- Job: one of two uprights that hold a 16 kg slide-in battery at its rear end, inside a robot's hull.
- Datum: the top of the hull's steel floor, on which it stands.
- The battery's ear lies flat against the post's rear face. Two M6 screws go through it from behind, 42 and 92 mm above the floor.
- The battery's side is 23 mm inboard of the screw line and must slide past.
- Load: a 3 g knock pulls the pack rearward with 470 N, or 235 N a post, shared by its two screws.
- Dry, dusty space; the battery is changed often.
- 400 a year.

A flat bar standing on the floor is enough, since the pull comes at two known heights. It is laser-cut from S235 plate, tapped M6 and welded at its foot, so that the fitter needs no loose nuts behind it.

The pull of 235 N acts 67 mm up on average and bends the post about its thin side: 15.7 N m at the foot. A section of 26 x 6 mm has a modulus of 156 mm3, which gives 101 MPa. With 4 mm plate it would be about 227 MPa, practically at yield. The 6 mm also gives each M6 screw six full turns of thread.

The width of 26 mm leaves 10 mm between post and battery. The post is 110 mm high, 18 mm above the upper screw, and its top corners are rounded to 5 mm so that they don't catch a hand.

The model, in build123d:

```python
"""Battery post, drawn lying flat: y runs up from the floor's top, and z toward the robot's rear.
FLOOR_Z and BATTERY_SCREW_Z are heights above the ground."""

from build123d import *

LUG_T = 6
HULL_T = 3
FLOOR_Z = 170
FLOOR_TOP = FLOOR_Z + HULL_T
BATTERY_POST = (26, 110)
BATTERY_SCREW_Z = (215, 265)


def rounded(corners, plane=Plane.XY):
    """A face through corners (u, v) or (u, v, radius)."""
    with BuildSketch(plane) as sketch:
        with BuildLine():
            FilletPolyline(*[c[:2] for c in corners], radius=[c[2] if len(c) > 2 else 0 for c in corners], close=True)
        make_face()
    return sketch.sketch


with BuildPart() as part:
    extrude(rounded([(-BATTERY_POST[0] / 2, 0), (BATTERY_POST[0] / 2, 0), (BATTERY_POST[0] / 2, BATTERY_POST[1], 5), (-BATTERY_POST[0] / 2, BATTERY_POST[1], 5)]), LUG_T)
    with Locations(*[(0, z - FLOOR_TOP) for z in BATTERY_SCREW_Z]):
        Hole(3)

result = part.part
```
